Four landing struts, 20 mm tubes splayed 22° from plumb, join the flat underside of a cargo drone through this fitting. Take as datum the point where the strut's axis meets that underside; the strut's end stops 15 mm short of it along the axis. Four M3 x 10 screws come down through 4 mm of plate, at 4 mm inboard and 6 mm outboard of the datum, 5.5 mm either side. A battery slides past 22 mm inboard. In a hard landing the ground pushes up with 115 N at the strut's foot, 143 mm outboard. The strut must come out for replacement, and we make 800 fittings a year.

The landing load tips the fitting about its outboard edge, 13.5 mm from the datum, with 115 × (0.143 − 0.0135) = 15 N m. The two inboard screws take most of it, about 360 N each, or 72 MPa in an M3. That is fine for steel screws in 6061-T6 with 6 mm of engagement.

The body is a 25 mm cylinder, 40 mm long on the axis, milled from both ends, with its top cut at 22° to lie flat against the plate. The top 15 mm stay solid for the threads, and the lower 25 mm are bored 20.15 mm for the strut.

A slit 24 mm long and one M3 pinch screw close the 2.4 mm wall on the tube, so it comes out with one key. The screw's ear points outboard, away from the battery's path. A chamfer at the mouth guides the tube in.

CAD program (CadQuery, mm):

```python
"""Leg socket. Along its strut; the slanted end lies against the leg plate."""

import math
import cadquery as cq

PITCH = {2: 0.4, 2.5: 0.45, 3: 0.5, 4: 0.7, 5: 0.8}
CLEAR = {2: 2.4, 2.5: 2.9, 3: 3.4, 4: 4.5, 5: 5.5}
FIT = 0.15  # play of a tube in its socket before the clamp is drawn up; drawn tube is up to 0.1 over size
LEAD_IN = 0.5  # chamfer at the mouth of a bore or fork, and on a tube's end
SHORT_TAP = 7
SLIT_W = 1.5
SLIT_SAW_D = 40
SPLAY = 22
STRUT_D = 20
LEG_SOCKET_D, LEG_SOCKET_L, LEG_SOCKET_PLUG, LEG_EAR_X, LEG_EAR_W, LEG_EAR_ZS, LEG_PINCH_X = 25, 40, 15, 20.5, 12, (-32, -22), 16.5
LEG_SLIT = (24, STRUT_D / 2 - 2)  # its length, and how near it comes to the axis
LEG_SCREWS = ((-4, 5.5), (-4, -5.5), (6, 5.5), (6, -5.5))


def tapped(d, depth):
    """A blind thread, drilled three pitches deeper."""
    drill_r, drill_depth = (d - PITCH[d]) / 2, depth + 3 * PITCH[d]
    return (
        cq.Workplane("XZ")
        .polyline([
            (0, 0),
            (d / 2, 0),
            (d / 2, -depth),
            (drill_r, -depth),
            (drill_r, -drill_depth),
            (0, -drill_depth - 0.6 * drill_r),
        ])
        .close()
        .revolve(360, (0, 0), (0, 1))
        .val()
    )


def saw_slit(length, depth):
    """The slit of a clamp, as a saw of SLIT_SAW_D leaves it: length along the wall, down to depth from the axis."""
    r = SLIT_SAW_D / 2
    return (
        cq.Workplane("XZ", origin=(depth + r, 0, -LEG_SOCKET_L - r))
        .slot2D(2 * (slit_travel(length) + r) + SLIT_SAW_D, SLIT_SAW_D, 90)
        .extrude(SLIT_W / 2, both=True)
    )


def slit_travel(length):
    """Where the saw's centre stops, from the open end."""
    return length - SLIT_SAW_D / 4


SPLAY_UP = (math.sin(math.radians(SPLAY)), 0, math.cos(math.radians(SPLAY)))  # the plumb line, seen from a strut

seat = cq.Plane(origin=(0, 0, 0), xDir=(SPLAY_UP[2], 0, -SPLAY_UP[0]), normal=SPLAY_UP)

ear_h = LEG_EAR_ZS[1] - LEG_EAR_ZS[0]
ear = (
    cq.Workplane("XY", origin=(0, 0, LEG_EAR_ZS[0]))
    .circle(LEG_SOCKET_D / 2)
    .extrude(ear_h)
    .union(
        cq.Workplane("XY", origin=(LEG_EAR_X / 2, 0, LEG_EAR_ZS[0]))
        .rect(LEG_EAR_X, LEG_EAR_W)
        .extrude(ear_h)
    )
    .edges("|Z and (not >X)").fillet(3.2)
    .edges("|Z and >X").fillet(1)
)

bottom = cq.Workplane("XY", origin=(0, 0, -LEG_SOCKET_L))
part = (
    bottom.circle(LEG_SOCKET_D / 2)
    .extrude(LEG_SOCKET_L + 10)
    .union(ear)
    .cut(cq.Workplane(seat).rect(80, 80).extrude(40))
    .cut(bottom.circle((STRUT_D + FIT) / 2).extrude(LEG_SOCKET_L - LEG_SOCKET_PLUG))
)
part = part.faces("<Z").edges(cq.selectors.RadiusNthSelector(0)).chamfer(LEAD_IN)
part = part.cut(saw_slit(*LEG_SLIT))

pinch = cq.Workplane("XZ", origin=(LEG_PINCH_X, 0, sum(LEG_EAR_ZS) / 2))
part = part.cut(pinch.circle(CLEAR[3] / 2).extrude(-LEG_EAR_W))
part = part.cut(pinch.circle(3 / 2).extrude(LEG_EAR_W))

screw = tapped(3, SHORT_TAP)
part = part.cut(
    cq.Workplane(seat).pushPoints(LEG_SCREWS).eachpoint(lambda loc: screw.moved(loc), True)
)

result = part
```
